The lower back of a humanoid robot has to open so that its battery, 210 mm wide and 108 mm high, slides out backwards. Charging and switching must work with this cover closed.

Datum: the middle of the battery shelf's rear edge, at its top; x backward, z up. The shelf is 8 mm thick, with M3 threads in its edge at y ±35, z −4.5. The battery stands on it, its back at x 3. A switch and a charging socket sit in that back at y ±14, z 37, each under 20 mm across.

The outside must continue the trunk's curved skin, which on the centre line lies at x 39 at its lower edge (z −84), x 44 at z −4 and x 53 at z 96. The back shell begins at z 124.5. It has two tabs with pilot holes for 2.9 mm screws at x 46, y ±45, z 117. Low on both sides the skin is cut away in an arch over the flank: the cover's edge runs in to y ±80 at z 0 and to ±58 at its foot, with 26 mm corners. Flat side covers stand there from y ±110 outward.

The battery has its own fixing. 100 a year.

The cover is 226 mm wide at the top and narrows below along the arches. With it off, the 210 mm pack passes between the side covers with 5 mm to spare on each side. It is a piece of the trunk's skin, 2.5 mm thick and doubly curved, with deep features inside. Sintering makes all that in one piece of PA12 without a mould, and it is painted.

A well of 60 × 30 mm leads in from the skin to the switch and the charging socket. Its 2 mm walls stop 1 mm short of the pack, so they never press on it and still close off the inside.

The shelf's edge is over 40 mm in front of the skin. Two posts, 12 mm wide, reach in to it, and their M3 screws go in through wells from outside. At the top two bosses sit on the back shell's tabs. Four screws in all free the door. The top edge leaves a 0.5 mm seam.

The model, in CadQuery:

```python
"""Battery door. The lower back, a little wider than the battery at its top. Its well leads to the pack's switch and charging socket.

Drawn in the robot's frame, x forward and z up: the brief's datum lies at (-59, 0, 204), and its x runs the other way.
"""

import math
import cadquery as cq

WAIST_Z = 92
WALL = 2
TORSO_WALL = 2.5


def across(x, y=0, z=0):
    """A workplane across the x axis, with y to its right and z up."""
    return cq.Workplane("YZ", origin=(x, y, z))


def clear(x, z, half_pitch, hole, bore, grip, sunk_to):
    """A pair of clearance holes toward the back, counterbored from the head's seat up to sunk_to."""
    points = [(-half_pitch, 0), (half_pitch, 0)]
    holes = across(x, 0, z).pushPoints(points).circle(hole / 2).extrude(-sunk_to)
    bores = across(x - grip, 0, z).pushPoints(points).circle(bore / 2).extrude(grip - sunk_to)
    return holes.union(bores)


def section(z, x0, x1, half, n):
    """The outline at height z: x0 to x1 deep, twice half wide. n: 2 an ellipse, 3 full, 6 nearly square."""
    mid, edges = (x0 + x1) / 2, []
    for reach in (x1 - mid, x0 - mid):
        turns = [k * math.pi / 200 for k in range(201)]
        fine = [(mid + reach * round(math.sin(t), 9) ** (2 / n), half * math.copysign(abs(math.cos(t)) ** (2 / n), math.cos(t))) for t in turns]
        run = [0]
        for a, b in zip(fine, fine[1:]):
            run.append(run[-1] + math.dist(a, b))
        points = []
        for k in range(13):
            along = run[-1] * k / 12
            i = min(sum(r <= along for r in run), 200) - 1
            f = (along - run[i]) / (run[i + 1] - run[i])
            points.append(cq.Vector(*(a + f * (b - a) for a, b in zip(fine[i], fine[i + 1])), z))
        ways = [cq.Vector(math.copysign(run[-1] / 12, way * reach), 0, 0) for way in (1, -1)]
        edges.append(cq.Edge.makeSpline(points, tangents=ways, parameters=list(range(13)), scale=False))
    return cq.Wire.assembleEdges(edges)


def evenly(rows, count):
    """Rows at even steps, on curves that pass through the given ones and never overshoot them."""
    steps = [math.hypot(b[0] - a[0], max(abs(v - u) for u, v in zip(a[1:4], b[1:4]))) for a, b in zip(rows, rows[1:])]
    rates = [[(v - u) / h for u, v in zip(a, b)] for a, b, h in zip(rows, rows[1:], steps)]
    slopes = [rates[0], *([2 * p * q / (p + q) if p * q > 0 else 0 for p, q in zip(a, b)] for a, b in zip(rates, rates[1:])), rates[-1]]
    out = []
    for i in range(count):
        s, k = i * sum(steps) / (count - 1), 0
        while k < len(steps) - 1 and s > steps[k]:
            s, k = s - steps[k], k + 1
        t, h = s / steps[k], steps[k]
        out.append([(1 + 2 * t) * (1 - t) ** 2 * a + t * (1 - t) ** 2 * h * p + t * t * (3 - 2 * t) * b + t * t * (t - 1) * h * q
                    for a, b, p, q in zip(rows[k], rows[k + 1], slopes[k], slopes[k + 1])])
    return out


def body(rows, wall=0.0, count=18):
    """A smooth solid through rising rows (z, x0, x1, half width, fullness); with a wall, the room inside it, open below."""
    inner = []
    for k, (z, x0, x1, half, n) in enumerate(rows):
        a, b = rows[max(k - 1, 0)], rows[min(k + 1, len(rows) - 1)]
        leans = [math.atan2(d, b[0] - a[0]) for d in (b[1] - a[1], a[2] - b[2], a[3] - b[3])]
        drop = math.sin(sum(leans) / 3)
        inset = [wall * (1 - drop * math.sin(lean)) / math.cos(lean) for lean in leans]
        open_end = (k == 0) - (k == len(rows) - 1 and drop < 0.5)
        inner.append((z - wall * (open_end or drop), x0 + inset[0], x1 - inset[1], half - inset[2], n))
    return cq.Workplane(obj=cq.Solid.makeLoft([section(*row) for row in evenly(inner, count)]))


def largest(shape):
    return cq.Workplane(obj=max(shape.solids().vals(), key=lambda s: s.BoundingBox().DiagonalLength))


HEM = WAIST_Z + 25  # foot of the trunk's shape, 25 over the pelvis, against which it turns: the finger gap of ISO 13854
SHELF_Z, BATTERY_BACK = 204, -62
POST_X, POST_Z = BATTERY_BACK + 3, SHELF_Z - 4.5
BATTERY_WELL = (-30, 30, 226, 256)
TORSO = ((HEM, -98, 108, 136, 2.6), (200, -103, 116, 141, 2.6), (300, -112, 121, 150, 2.6), (360, -117, 122, 157, 2.55),
         (415, -119, 122, 168, 2.45), (465, -117, 119, 178, 2.4), (512, -107, 111, 170, 2.4), (545, -88, 92, 150, 2.5),
         (563, -64, 62, 128, 2.6), (572, -40, 24, 98, 2.6))
PANEL_EDGE = ((58, 120), (122, 360))  # (y, z) of the back panel's edge; it shapes the cover's lower sides and foot
ARCH = ((-101, 100), (-92, 235), (-45, 312), (0, 312), (0, 100))  # (x, z) over the flanks
DOOR_HALF, DOOR_TOP = 113, 328
TAB_X, TAB_Z = -105, DOOR_TOP - 7

# the back panel's outline and the arches beside it
(foot_y, foot_z), (top_y, top_z) = PANEL_EDGE
panel_outline = (
    cq.Sketch()
    .polygon([(-foot_y, foot_z), (foot_y, foot_z), (top_y, top_z), (-top_y, top_z), (-foot_y, foot_z)])
    .vertices("<Y")
    .fillet(26)
    .reset()
)
arch_outline = (
    cq.Sketch()
    .polygon([*ARCH, ARCH[0]])
    .vertices(cq.selectors.NearestToPointSelector((*ARCH[1], 0)))
    .fillet(90)
    .reset()
    .vertices(cq.selectors.NearestToPointSelector((*ARCH[2], 0)))
    .fillet(55)
    .reset()
)
panel = cq.Workplane("YZ").placeSketch(panel_outline).extrude(200, both=True)
arches = cq.Workplane("XZ").placeSketch(arch_outline).extrude(220, both=True).cut(panel)

# the door's piece of the torso's skin
door_z = ARCH[0][1] + 1
door_space = (
    cq.Workplane("XY")
    .box(160, 2 * DOOR_HALF, DOOR_TOP - door_z, centered=(False, True, False))
    .translate((-200, 0, door_z))
)
torso_skin = body(TORSO, count=24).cut(body(TORSO, TORSO_WALL, 24))
door = largest(torso_skin.intersect(door_space).cut(arches))

# the well's walls, the posts and the tabs' bosses, rooted in the skin
y0, y1, z0, z1 = BATTERY_WELL
well_y, well_z = (y0 + y1) / 2, (z0 + z1) / 2
well_walls = (
    across(BATTERY_BACK - 1, well_y, well_z)
    .rect(y1 - y0 + 2 * WALL, z1 - z0 + 2 * WALL)
    .extrude(-130 - (BATTERY_BACK - 1))
    .edges("|X")
    .fillet(8 + WALL)
)
posts = (
    across(POST_X, 0, SHELF_Z - 5.7)
    .pushPoints([(-35, 0), (35, 0)])
    .rect(12, 10.6)
    .extrude(-130 - POST_X)
    .edges("|X")
    .fillet(1)
)
bosses = across(TAB_X, 0, TAB_Z).pushPoints([(-45, 0), (45, 0)]).circle(11 / 2).extrude(-130 - TAB_X)
room = body(TORSO, TORSO_WALL / 2, 24)
for feature in (well_walls, posts, bosses):
    door = door.union(feature.intersect(room))

well = across(-130, well_y, well_z).rect(y1 - y0, z1 - z0).extrude(90).edges("|X").fillet(8)

result = (
    door.cut(well)
    .cut(clear(POST_X, POST_Z, 35, hole=3.4, bore=6, grip=4, sunk_to=60))
    .cut(clear(TAB_X, TAB_Z, 45, hole=3.4, bore=6.5, grip=4, sunk_to=20))
)
```
